Stiffen the corner where the bridge's front girder meets its end plate, one corner at each end. Take the end plate's outer face as y = 0 and the girder's mid-height as z = 0. The end plate's edge is 15 mm wide and is flat from z = −82 to 62. The girder starts at y = 15, is 120 mm tall, and its face is flush with that edge. Its aluminium wall is 10 mm thick within 9 mm of mid-height, about 5 mm from there to 38 mm, and 14 mm or more beyond 43 mm. There, four M8 screws, 51 mm above and below mid-height, hold the end plate to the girder's end.

The weight on the girder, with the mast starting to lift, bends the corner with up to about 100 N m in the plane of these faces. Below z = −88 an idler passes close by, so stay above that line. Only the front is accessible. We build 30 bridges a year, hence 60 pieces.

Both faces are flush and the moment lies in their plane, so a flat plate does the work and needs no bend. I cut it by laser from 3 mm galvanised DX51D, which needs no further coating.

It is 143 mm tall, from −88 to 55 mm, and reaches 134 mm from the end plate's outer face. The lower corner is cut off at a slope, from 45 mm out to the far end. Two 5.5 mm holes sit on the middle of the 15 mm edge, 54 mm apart. Two more, 80 mm apart, lie at the girder's mid-height, where M5 threads find the 10 mm wall. If the gusset took the whole 100 N m, the closer pair would carry 100 / 0.054 = 1,850 N a screw. An M5 doesn't shear at that, but by friction it grips with only about 7,000 × 0.15 = 1,050 N, so above 1,050 × 0.054 = 57 N m the plate slips in its 5.5 mm holes. The girder's four M8 end screws hold the corner by themselves, at 100 / (2 × 0.102) = 490 N each; the gusset stiffens it only as long as its own share stays below 57 N m. The plate also has a 30 mm hole in its middle. Corners are rounded to 4 mm.

The part in CadQuery (millimetres):

```python
"""Bridge gusset. Ties each end of the front girder's face to the edge of its end plate."""

import cadquery as cq

CLEAR = {3: 3.4, 4: 4.5, 5: 5.5, 6: 6.6, 8: 9, 10: 11, 22: 22.5}
PLATE = 15  # milled aluminium plates
GUSSET_L, GUSSET_Z, GUSSET_TOE = 134, (-88, 55), 45
BRACKET_T = 3
GUSSET_HOLES = [(PLATE / 2, -74), (PLATE / 2, -20), (40, 0), (GUSSET_L - 14, 0)]  # from the end plate's outer face, and from the girder's middle

low, high = GUSSET_Z
gusset = (
    cq.Workplane("XY")
    .polyline([(0, low), (GUSSET_TOE, low), (GUSSET_L, -GUSSET_TOE), (GUSSET_L, high), (0, high)])
    .close()
    .extrude(BRACKET_T / 2, both=True)
    .edges("|Z")
    .fillet(4)
    .faces(">Z")
    .workplane(origin=(0, 0, 0))
    .pushPoints(GUSSET_HOLES)
    .hole(CLEAR[5])
    .pushPoints([(GUSSET_L / 2, -20)])
    .hole(2 * 15)
)

result = gusset
```
